An actuator moves a roll stand by a lug, 54 mm thick with a plain 18.1 mm bore, and this rod is what the lug is clamped on. It must hold without slack under 3,600 N in both directions. At its rear it joins for good to a steel eye with a 14 mm socket, 15 deep, in an end face 21 mm across. The lug's near face lies 6 mm ahead of that end face. Beyond the lug come steel sleeves with a 16.2 mm bore, 52 mm long in all, and an all-metal M16 lock nut to ISO 7042, up to 16.4 mm high. The yearly number is 300.

Push and pull need a solid face each. Push goes through a 27 mm collar, 6 mm thick. With its front edge rounded, the flat that meets the lug has about 158 mm², or 23 MPa at 3,600 N. Pull goes through the nut and the M16 thread, also about 23 MPa.

The 18 mm shank is 53 mm long, 1 mm less than the lug, so the nut squeezes the lug and not the shank's own shoulder. From there a 16 mm stem of 73 mm takes sleeves and nut: 1 mm of lug, 52 mm of sleeves and 16.4 mm of nut make 69.4 mm. A stem of 69 mm would end 0.4 mm inside the nut, and its 1.3 mm chamfer would take more thread from the very end where the nut locks. The 73 mm bring 2.3 mm of full thread, just over one pitch, out of the nut. The stem's thread is 28 mm long and begins 8 mm before the nut.

It is turned between chuck and centre, in S235 because the rear end is welded. A 13.9 mm spigot lines it up in the eye, and the collar's back leaves a corner for the bead.

CAD program (build123d, mm):

```python
"""Link rod. z = 0 is the back of its collar; the collar's front is the face that pushes."""

from build123d import *

LEAD_IN, SMALL_LEAD_IN = 0.5, 0.3
SOCKET_D, SOCKET_L = 14, 14  # the rod's spigot in the eye
COLLAR_D, COLLAR_L, COLLAR_R = 27, 6, 2
SHANK_D = 18
SHANK_L = 53
STEM_D = 16
STEM_L = 73  # 1 of lug, 52 of sleeves, a nut of up to 16.4, and over a pitch of full thread beyond it
SHANK_END = COLLAR_L + SHANK_L


def turned(*steps):
    """The half section of a round piece from its steps (diameter, from z, to z), to revolve about z."""
    with BuildSketch(Plane.XZ, mode=Mode.PRIVATE) as half:
        for d, z0, z1 in steps:
            with Locations((0, z0)):
                Rectangle(d / 2, z1 - z0, align=Align.MIN)
    return half.sketch


def rims(part, *places):
    """The circular edges about z with these (diameter, z)."""
    return [e for e in part.edges().filter_by(GeomType.CIRCLE) for d, z in places
            if abs(e.radius - d / 2) < 1e-3 and (e.arc_center - Vector(0, 0, z)).length < 1e-3]


spigot, tip = SOCKET_D - 0.1, SHANK_END + STEM_L
with BuildPart() as p:
    revolve(turned((spigot, -SOCKET_L, 0), (COLLAR_D, 0, COLLAR_L), (SHANK_D, 0, SHANK_END), (STEM_D, SHANK_END, tip)), Axis.Z)
    fillet(rims(p, (COLLAR_D, COLLAR_L)), COLLAR_R)
    fillet(rims(p, (COLLAR_D, 0)), COLLAR_R / 2)
    chamfer(rims(p, (spigot, -SOCKET_L)), LEAD_IN)
    chamfer(rims(p, (SHANK_D, SHANK_END)), SMALL_LEAD_IN)
    chamfer(rims(p, (STEM_D, tip)), 1.3)

result = p.part
```
